Rain and spray enter a patrol robot's open nose and must not reach the battery bay behind; this seal shuts the gap between the frame's front and a sheet wall above it. From the top front edge of the frame's front tube, which is 25 mm deep, the wall is 1.5 mm thick and 397 long, and its lower edge hangs 15 mm back and 14 mm up. Side rails of the same height run aft with inner faces 171 mm from the centreline and outer faces at 196, posts stand on them from 50 mm back, and the body's side panels have their inner faces at 198.5 and their lower edges 11 mm above the tube. Wall and side panels come down from above as one welded shell that may sit a few millimetres off and is lifted off for repairs; 150 a year.

A gap that varies by millimetres and opens again for service wants something soft. I use closed-cell foam, since open foam would soak up the spray and hold it against the frame.

The sheet is 20 mm thick. The wall's edge comes down to 14 mm above the tube, so it bites 6 mm into the foam and still presses if the shell sits a few millimetres high.

The strip across the tube is 18 mm deep, from 7 to 25 mm back, with the wall's edge near its middle. At each end it widens and runs aft on the rail as far as the post, which closes the corner beside the frame. Its ends reach 202.5 mm from the centre, 4 mm past the side panels' faces. The shell has 2.5 mm of room beside each rail, so a panel may stand as far out as 201 mm. Ends only 1 mm past the faces would then stand clear of it by up to 1.5 mm and let spray past; these still press by 1.5 mm. That is a light press, the weakest point of this seal. The ends are tucked inside the panels as the shell comes down.

One flat outline is laser-cut from sheet and glued to the tube, so it stays in place when the shell is lifted.

The part in build123d (millimetres):

```python
"""Nose seal."""

from functools import cache
from build123d import *

SHEET = 1.5
BODY_X = 200
SIDE_SHIM = (22, 48, 2.5)
BAFFLE_Y = -115
NOSE_SEAL_T = 20
SEAL_PRESS = 4  # past the side panels' faces; the shell may sit 2.5 to one side
TUBE = 25
FRAME_X = BODY_X - SHEET - SIDE_SHIM[2]
LOW_Y, TOP_Y = (-130, 205), (-80, 495)


def outline(corners, plane=Plane.XY):
    """A face from its corners; a third number rounds that corner."""
    area = sum(a[0] * b[1] - a[1] * b[0] for a, b in zip(corners, corners[1:] + corners[:1]))
    with BuildSketch(plane) as sketch:
        Polygon(*[c[:2] for c in (corners if area > 0 else corners[::-1])], align=None)
        for corner in corners:
            if len(corner) > 2:
                fillet(sketch.vertices().sort_by_distance(corner[:2])[0], corner[2])
    return sketch.sketch


SEAL_X = BODY_X - SHEET + SEAL_PRESS


def mirrored(half):
    """An outline from its left half."""
    return half + [(-x, *rest) for x, *rest in reversed(half)]


@cache
def make_nose_seal():
    """Lies on the frame's front; the wall's edge (BAFFLE_Y) and the side panels press into it.

    z = 0 is the front tube's top, y = -130 its front edge, and +y runs aft."""
    front, rear, inner = BAFFLE_Y - 8, LOW_Y[0] + TUBE, FRAME_X - TUBE
    with BuildPart() as seal:
        extrude(outline(mirrored([(SEAL_X, front), (SEAL_X, TOP_Y[0]), (inner, TOP_Y[0]), (inner, rear, 3)])), NOSE_SEAL_T)
    return seal.part


result = make_nose_seal()
```
